When wood is fed into a band saw, the blade's back edge leans on a ball bearing. I need the shaft that carries this bearing and lets the user set it; each saw has one above the table and one below.

Distances run backward from the blade's middle plane.

- Bearing 6200, 10 x 30 x 9 mm: front face at 5.3 mm. The blade runs on that face, 12 mm from the shaft's axis.
- Aluminium holder: a 12 mm bore from 33 to 56 mm, in which the shaft slides 5 mm. An M6 thumb screw locks it from the side.
- Adjusting nut: its flange, 17 mm across and 2 mm thick, lies between 61 and 63 mm. The nut's axis is 12.4 mm from the shaft's, and the flange must move the shaft both ways.

Allow 107 N of push from the blade. Dry, dusty surroundings. Make 6,000 a year.

Everything here is round and on one axis, so the shaft is turned from bar in one chucking, with only the parted end faced afterwards. The load is small: 107 N at 12 mm bends the 10 mm journal with 107 x 12 x 32 / (π x 10³) = 13 MPa. Free-cutting steel is ample, and blackening is enough in a dry room.

The journal measures 10.01 mm, a light press fit for the bearing, which sits against the shoulder behind it. It ends 0.3 mm short of the bearing's front.

The shank is 11.94 mm thick and slides in the 12 mm bore with 0.06 mm of play.

A groove 2.1 mm wide takes the nut's flange with 0.1 mm of play, so turning the nut moves the shaft forward or back. The flange reaches to 12.4 - 8.5 = 3.9 mm from the shaft's axis. The groove is therefore cut down to a diameter of 6.6 mm, leaving about 0.6 mm under the flange.

The part in CadQuery (millimetres):

```python
"""Thrust shaft."""

import cadquery as cq

BEARINGS = {"608": (8, 12.5, 22, 7), "6200": (10, 16.4, 30, 9), "6202": (15, 21.4, 35, 11), "6204": (20, 28.6, 47, 14)}
SHANK_END = 66
THRUST_FRONT = 5.3
THRUST_SHAFT_D = 12
ADJUSTER_Y = 61
ADJUSTER_FLANGE = 2
ADJUSTER_GROOVE = (ADJUSTER_Y - 0.05, ADJUSTER_Y + ADJUSTER_FLANGE + 0.05)
THRUST_GROOVE_D = 6.6

r, journal, nose, shoulder = THRUST_SHAFT_D / 2 - 0.03, 10.01 / 2, THRUST_FRONT + 0.3, THRUST_FRONT + BEARINGS["6200"][3]  # shaft seat 6200 k6
(start, end), root = ADJUSTER_GROOVE, THRUST_GROOVE_D / 2
shaft = (
    cq.Workplane("XY")
    .polyline([
        (0, nose),
        (4.5, nose),
        (journal, nose + 0.7),
        (journal, shoulder),
        (r, shoulder),
        (r, start),
        (root, start),
        (root, end),
        (r, end),
        (r, SHANK_END - 0.5),
        (r - 0.5, SHANK_END),
        (0, SHANK_END),
    ])
    .close()
    .revolve(360, (0, 0, 0), (0, 1, 0))
)

result = shaft
```
